Side wall for the arc chute of a 480 V breaker. Two of them hold a stack of steel plates and keep the arc off the moulded case.

Positions in mm: y from the chute's middle, z from the case's mounting face.
- Fourteen plates, 1 thick, the first at z 8, then every 2.4. Their bodies end where the cheek's inner face begins.
- Each plate has two tabs on this side, 2 wide and 1 long. They are at y −5.4 and 1.8 on the first plate, 5.4 and −1.8 on the second, and so on alternately.
- The tabs must hold in the cheek before the stack goes into the case.
- Between plates and case wall there is 1.09 at the floor and more above.
- The chute runs from y −11.9 to 11.9, and from z 3 to the cover's ceiling at z 75.
- It meets arcs and hot gas, with 65 kA available.
- Left and right should be the same piece; 18,000 a year.

Vulcanised fibre suits a wall beside an arc: it insulates, it chars slowly without melting, and the gas that it gives off helps to cool the arc. Sheet 1 mm thick fits the 1.09 mm beside the plates and is as thick as the tabs are long, so these end flush. A hardened compound die punches outline and holes in one stroke, and keeps them true to some 0.05 mm. A steel-rule die costs less, but strays by some 0.25 mm, which is more than the corners' bite of 0.07 mm and the play at the ends; 18,000 a year pay for the better tool.

The cheek is 23.65 mm wide, with 0.1 mm of play at each end of the chute. It is 71.8 mm high and runs on above the top plate almost to the cover, so that the case wall stays shielded there too.

The 28 holes are round, 2.1 mm across. A tab of 2 × 1 mm measures 2.24 over its corners, so the corners bite into the fibre and hold the stack together for assembly. Because the tabs alternate, at least 2.2 mm of fibre remains between holes; in straight rows it would be 0.3. Turned half round, the same piece serves the other side.

CAD program (OpenSCAD, mm):

```openscad
// Arc cheek. y is from the chute's middle, z from the case's mounting face, x from the cheek's outer face. The corners of the plates' tabs bite into its holes.

$fn = 96;
eps = 0.01;

CASE_DEPTH = 78;
CASE_WALL = 3;
ARC_WALL_Y = 114.15;
ARC_WALL_T = 2.5;
ARC_PLATES = 14;
ARC_FIRST = 8;
ARC_PITCH = 2.4;
ARC_TABS = [-5.4, 1.8];
FIBRE = 1;
FIBRE_HOLE = 2.1;
BAFFLE_Y = 140.5;
CHUTE_MID = (ARC_WALL_Y + ARC_WALL_T + BAFFLE_Y) / 2;
CHUTE_TOP = CASE_DEPTH - CASE_WALL - 0.2;

module rect(u0, u1, v0, v1, r) {
    offset(r) offset(delta = -r)
        translate([u0, v0]) square([u1 - u0, v1 - v0]);
}

// The two sides' tabs are staggered, and every other plate is turned over, which leaves webs between the cheeks' holes.
function arc_tabs(side) = [for (y = ARC_TABS) -side * y];

half = BAFFLE_Y - CHUTE_MID - 0.1;
seats = [for (k = [0 : ARC_PLATES - 1], y = arc_tabs(k % 2 * 2 - 1)) [y, ARC_FIRST + k * ARC_PITCH]];

// Drawn in (y, z), extruded along x.
rotate([90, 0, 90])
    difference() {
        linear_extrude(FIBRE) rect(-half, half, CASE_WALL, CHUTE_TOP, 0.5);
        for (seat = seats)
            translate([seat[0], seat[1], -eps])
                cylinder(d = FIBRE_HOLE, h = FIBRE + 2 * eps);
    }
```
